Behind the front plate of a moving cart sit a bearing housing and an optical encoder that need protection from fingers and dust. Datum: their common axis and the plate's rear face.

The housing is 40 mm across and 34 mm deep; the encoder behind it is 38 mm across and ends at 45 mm. Its 3.6 mm lead comes out sideways, 16 mm off the axis and 42 mm back. It has to turn to the rear with a bend radius of 11 mm and leave there, and its plug, which fits a socket 9 × 4 mm across, must pass too.

Four M3 screws come through the plate at ±21, ±21 mm. The plate is 58 mm wide.

The cart's deck lies 32 mm below the axis. From 50 mm back, two belt clamps rise to 24 mm below the axis, starting 24.5 mm to each side; their upper edges are bevelled by 4 mm. A cable arm lies on the deck from 63 mm back, and its screw heads rise to 24.6 mm below the axis. Twenty a year; keep it light.

Twenty covers a year don't justify a mould, so this is printed in ABS with 2 mm walls. It stands on its closed end, which leaves the cavity open upward and in no need of support.

The body is 56 mm square and 62 mm deep, which leaves 15 mm behind the encoder. The lead sets the odd outline. With its 11 mm bend it reaches about 28.8 mm from the axis, and a flat side would have its inner face at 26 mm. So the sides bulge to 62 mm, with the inner face at 29 mm. That is just where the 58 mm plate ends, so the bulging wall has nothing to bear on at its middle, and a print a little off size leaves a slit for dust. So the plate's designer is asked to make it 62 mm wide, 2 mm more on each side, which puts the wall's full 2 mm on the plate. That must be done before the two are made; on a 58 mm plate the cover doesn't surely keep dust out.

A 14 × 7 mm slot in the back, 21 mm off the axis, lets lead and plug out. Round the 3.6 mm lead it leaves about 77 mm² open, too small for a finger but not for dust. So a soft foam plug, 16 × 9 mm and 8 mm thick, is slit for the lead and pressed in from behind once the lead is through and the cover is on. It is 2 mm oversize each way, so it closes round the lead, and it swells on both sides of the 2 mm wall, which keeps it in place. Corners rounded to 11 mm pass the bevelled belt clamps with 2 mm to spare.

The corners are solid inside and stay 5 mm clear of the housing. Each has a 4 mm hole, 8 mm deep, for a heat-set M3 insert, since threads cut in ABS would not last.

The part in CadQuery (millimetres):

```python
"""Encoder cover."""

import math

import cadquery as cq

PLATE_R = 12
COVER_SCREW = 21
COVER_W, COVER_BULGE, COVER_DEPTH, COVER_WALL = 56, 62, 62, 2
SIDES = (-1, 1)


def corners(x, y):
    return [(i * x, j * y) for i in SIDES for j in SIDES]


COVER_SCREWS = corners(COVER_SCREW, COVER_SCREW)
COVER_OUTLET, COVER_OUTLET_X, COVER_BOSS_R = (14, 7), 21, 4.5
COVER_CORNER = COVER_W - 2 * (COVER_SCREW - COVER_BOSS_R)


def cover_block(inset, depth):
    r, y = COVER_BULGE / 2 - inset, COVER_W / 2 - inset
    x = math.sqrt(r**2 - y**2)
    bulge = (
        cq.Workplane("XY")
        .moveTo(-x, -y)
        .lineTo(x, -y)
        .threePointArc((r, 0), (x, y))
        .lineTo(-x, y)
        .threePointArc((-r, 0), (-x, -y))
        .close()
        .extrude(-depth)
    )
    return (
        cq.Workplane("XY")
        .rect(2 * y, 2 * y)
        .extrude(-depth)
        .edges("|Z")
        .fillet(PLATE_R - 1 - inset)
        .union(bulge)
    )


cover = cover_block(0, COVER_DEPTH).faces("<Z").edges().chamfer(1)

bosses = (
    cq.Workplane("XY")
    .pushPoints(corners(COVER_W / 2, COVER_W / 2))  # the corners stay solid
    .rect(COVER_CORNER, COVER_CORNER)
    .extrude(COVER_WALL - COVER_DEPTH)
    .edges("|Z")
    .fillet(COVER_BOSS_R)
)
cover = cover.cut(cover_block(COVER_WALL, COVER_DEPTH - COVER_WALL).cut(bosses))

# for heat-set inserts
cover = cover.cut(cq.Workplane("XY").pushPoints(COVER_SCREWS).circle(2).extrude(-8))

# passes the plug of the encoder's lead, behind its socket; slit foam then closes it
outlet = (
    cq.Workplane("XY", origin=(COVER_OUTLET_X, 0, -COVER_DEPTH))
    .slot2D(*COVER_OUTLET)
    .extrude(COVER_WALL)
)

result = cover.cut(outlet)
```
